Behind each front lift motor of a drone, a potted motor controller lies in an open metal cradle inside a streamlined pod. It needs a roof that comes off for service. Distances run from the motor's axis toward the wing. The opening starts at the motor's 84 mm round well, is 52 mm wide as far as 56 mm, and narrows to 32 mm at 96 mm; its corners are rounded to 4 mm. The pod's surface, which the roof continues, lies about 14 mm above the cradle's top face near the motor and 8 mm at the far end. The cradle offers M3 threads, 8 mm deep, at 48 mm and 20 mm to each side, and two rails, 2.5 mm wide at their narrowest, whose inner edges are 15 mm from the middle. Air suction is about 1 N; rotor vibration and rain are constant. Two an aircraft make 60 a year.

With 1 N of suction, strength hardly matters; the roof has to follow a curved pod and stay put under vibration. Sintered PA12 gives the curve directly, and 60 a year do not pay for a mould.

The skin is 2 mm, cut 0.4 mm inside the opening at its parallel sides and far end, and 0.5 mm along the tapering sides. This gap is not sealed: rain gets in here as it does round the motor, and the controller is potted against it. Its front edge is an arc of 42 mm radius, so it ends at the motor's well.

Two 9.5 mm bosses stand on the cradle's top face at the threads. Their counterbores leave 2.5 mm under the screw heads, so an M3 × 8 screw engages 5.5 mm and stays short of the thread's end. Both screws need a nylon patch on the thread, because PA12 creeps under the heads and vibration would then back plain screws out, below a turning rotor.

Both screws sit near the motor, and the narrow end would be free to sag. Two ribs, 2 mm thick and 36 mm long, reach down to the rails and hold it up. Between them the space over the controller stays open.

The model, in CadQuery:

```python
"""Front pod cover. The motor's axis stands at X = 0, Y = -615, with Y toward the wing; the cradle's top face lies at Z = 303.45."""

import math
import cadquery as cq

SIDES = (1, -1)  # port, starboard


def paired(spots):
    return [(side * x, y) for x, y in spots for side in SIDES]


ROTOR_Y = 615
BOOM_SIZE, BOOM_CORNER, BOOM_BOTTOM = 32, 12, 275
BOOM_Z = BOOM_BOTTOM + BOOM_SIZE / 2
SLIM = (BOOM_SIZE, BOOM_BOTTOM, BOOM_BOTTOM + BOOM_SIZE, BOOM_CORNER, BOOM_CORNER)
FRONT_POD_ROWS = [(-729, 8, 285, 291, 2.6, 2.6), (-726, 20, 280, 296, 6, 8), (-717, 36, 277, 301, 9, 12), (-697, 57, 275, 307, 12, 16), (-660, 82, 275, 315, 13, 14), (-610, 97, 275, 318, 13, 10),
                  (-565, 93, 275, 317, 13, 10), (-515, 69, 275, 311, 12, 12), (-478, 41, 275, 307, 12, 12), (-450, *SLIM)]
FRONT_POD_ROOM = (-724, -470)
POD_WALL = 2.0
HATCH_GAP = 0.4
MOTOR_WELL = 84
BOOM_TUBE = 28
BOOM_TUBE_WALL = 1.5
TONGUE_GAP = 0.05
CRADLE_Z = 277.5
CRADLE_AXIS, CRADLE_NECK = BOOM_Z - CRADLE_Z, BOOM_TUBE / 2 - BOOM_TUBE_WALL - TONGUE_GAP
CRADLE_TOP = CRADLE_AXIS + CRADLE_NECK
CRADLE_BAY = (15, 96, -44, 5.5)
POD_COVER = [(26, 20), (26, 56), (16, 96)]
POD_COVER_SCREWS = paired([(20, 48)])
POD_COVER_GRIP = 2.5


def even(rows, count, sizes=3):
    """Rows at even steps on smooth curves that never overshoot the given ones."""
    steps = [math.hypot(b[0] - a[0], max(abs(v - u) for u, v in zip(a[1:1 + sizes], b[1:1 + sizes]))) ** 0.6 for a, b in zip(rows, rows[1:])]
    rates = [[(v - u) / h for u, v in zip(a, b)] for a, b, h in zip(rows, rows[1:], steps)]
    slopes = [rates[0], *([2 * p * q / (p + q) if p * q > 0 else 0 for p, q in zip(a, b)] for a, b in zip(rates, rates[1:])), rates[-1]]
    run, out = [sum(steps[:k]) for k in range(len(steps) + 1)], []
    for i in range(count):
        s = i * run[-1] / (count - 1)
        k = min(sum(r <= s for r in run) - 1, len(steps) - 1)
        t, h = (s - run[k]) / steps[k], steps[k]
        out.append([(1 + 2 * t) * (1 - t) ** 2 * a + t * (1 - t) ** 2 * h * p + t * t * (3 - 2 * t) * b + t * t * (t - 1) * h * q for a, b, p, q in zip(rows[k], rows[k + 1], slopes[k], slopes[k + 1])])
    return out


def leans(rows, k, column, share=1):
    """By how much a wall measures more across the rows than square to the skin."""
    a, b = rows[max(k - 1, 0)], rows[min(k + 1, len(rows) - 1)]
    return math.hypot(1, share * (b[column] - a[column]) / (b[0] - a[0]))


def squircle(y, width, z0, z1, low, high):
    """A boom section: four flats and four arcs."""
    corners = [(width / 2 - high, z1 - high, high), (high - width / 2, z1 - high, high), (low - width / 2, z0 + low, low), (width / 2 - low, z0 + low, low)]
    arcs = [[cq.Vector(x + r * math.cos(math.radians(90 * k + a)), y, z + r * math.sin(math.radians(90 * k + a))) for a in (0, 45, 90)] for k, (x, z, r) in enumerate(corners)]
    return cq.Wire.assembleEdges([e for k, arc in enumerate(arcs) for e in (cq.Edge.makeThreePointArc(*arc), cq.Edge.makeLine(arc[2], arcs[(k + 1) % 4][0]))])


def boom_body(rows, wall=0.0, span=(-1000, 2000)):
    """A stretch of boom, or the room in it over a span of y."""
    rows = even(rows, 3 * len(rows) - 2)
    if wall:
        rows = [(r[0], r[1] - 2 * wall * leans(rows, k, 1, 0.5), r[2] + wall, r[3] - wall * leans(rows, k, 3), r[4] - wall, r[5] - wall) for k, r in enumerate(rows) if span[0] <= r[0] <= span[1]]
    return cq.Solid.makeLoft([squircle(*r) for r in rows])


cradle = cq.Workplane("XY", origin=(0, -ROTOR_Y, CRADLE_Z + CRADLE_TOP))

edge = [(x - HATCH_GAP, y - HATCH_GAP) for x, y in POD_COVER]
cover = (
    cradle.polyline(edge + [(-x, y) for x, y in edge[::-1]]).close()
    .extrude(60 - CRADLE_TOP)
    .edges("|Z").fillet(4 - HATCH_GAP)
    .cut(cq.Workplane(obj=boom_body(FRONT_POD_ROWS, POD_WALL, FRONT_POD_ROOM)))
)

posts = cradle.pushPoints(POD_COVER_SCREWS).circle(9.5 / 2).extrude(50 - CRADLE_TOP)
ribs = cradle.pushPoints(paired([(CRADLE_BAY[0] + 1, 68)])).rect(2, 36).extrude(50 - CRADLE_TOP)
cover = cover.union(posts).union(ribs).intersect(cq.Workplane(obj=boom_body(FRONT_POD_ROWS)))

well = cradle.circle(MOTOR_WELL / 2).extrude(70 - CRADLE_TOP, both=True)
holes = cradle.pushPoints(POD_COVER_SCREWS).circle(3.4 / 2).extrude(70 - CRADLE_TOP, both=True)
heads = cradle.workplane(offset=POD_COVER_GRIP).pushPoints(POD_COVER_SCREWS).circle(6.4 / 2).extrude(70 - CRADLE_TOP - POD_COVER_GRIP)

result = cover.cut(well).cut(holes).cut(heads)
```
